The rear wheel of a rubber track turns on this fixed axle, which also slides 50 mm to tension the belt. Going outward from the belt's middle plane, the same on both sides, it carries a ball bearing of 20 mm bore from 1.5 to 15.5 mm, a shim washer 1 mm thick that fills the gap to the fork, and a tensioning fork's leg from 16.5 to 21.5 mm with a 20.2 mm hole. Then comes a frame plate from 22 to 28 mm with a slot 20.4 mm high. A 28 mm washer with an M10 bolt closes each end and must not jam the sliding. Belt tension loads the wheel with up to 6.5 kN. Mud and water reach it. Eighty are made a year.

A plain pin suits all its neighbours: bearings, fork and slots take the same 20 mm. It measures 19.98 mm over its zinc, so it slides through both bearings by hand when the wheel is fitted into its fork.

The length does the work at the ends. The pin reaches 28.3 mm from the middle, 0.3 mm beyond the frame plates. The washers therefore tighten against the pin and leave the frame free, and the axle can still be moved in its slots.

Each end has an M10 thread, 25 mm deep. Half the load, 3.25 kN, acts 10.5 mm from the fork's leg and gives 34 Nm. With the threaded hole taken off, the section modulus is about 736 mm³, so the stress is 46 MPa. C45 takes that easily and resists wear in the slots better than mild steel. The pin is zinc-plated. A coat of 8 µm adds 0.016 mm to the diameter, so the pin is turned to 19.96 mm first. Turned to 19.98 mm, it would come out at 19.996 mm and could stick in a bearing, whose bore may be as small as 19.99 mm.

CAD program (build123d, mm):

```python
"""Idler axle."""

from build123d import *

SLIP = 0.02
FRAME_IN = 22
FRAME_T = 6
AXLE_D = 20
FRAME_OUT = FRAME_IN + FRAME_T


def outline(points, on=Plane.XY):
    """A closed sketch through (u, v) or (u, v, corner radius)."""
    with BuildSketch(on, mode=Mode.PRIVATE) as sketch:
        Polygon(*[p[:2] for p in points], align=None)
        for u, v, r in (p for p in points if len(p) == 3 and p[2]):
            fillet(sketch.vertices().sort_by_distance((u, v, 0))[0], r)
    return sketch.sketch


def rod(d, w0, w1, at=((0, 0),), on=Plane.XY, mode=Mode.ADD):
    with BuildSketch(on.offset(w0), mode=Mode.PRIVATE) as sketch:
        with Locations(*at):
            Circle(d / 2)
    extrude(sketch.sketch, amount=w1 - w0, dir=on.z_dir, mode=mode)


def bore(d, w0, w1, at=((0, 0),), on=Plane.XY):
    rod(d, w0, w1, at, on, Mode.SUBTRACT)


def turned(profile, mode=Mode.ADD):
    """Revolves (diameter, z) or (diameter, z, corner radius) about z."""
    revolve(outline([(p[0] / 2, *p[1:]) for p in profile], Plane.XZ), Axis.Z, mode=mode)


IDLER_AXLE_END = FRAME_OUT + 0.3

end = IDLER_AXLE_END
with BuildPart() as p:
    turned([(0, -end), (AXLE_D - 1, -end), (AXLE_D - SLIP, 0.5 - end), (AXLE_D - SLIP, end - 0.5), (AXLE_D - 1, end), (0, end)])
    bore(10, end - 25, end)
    bore(10, -end, 25 - end)

result = p.part
```
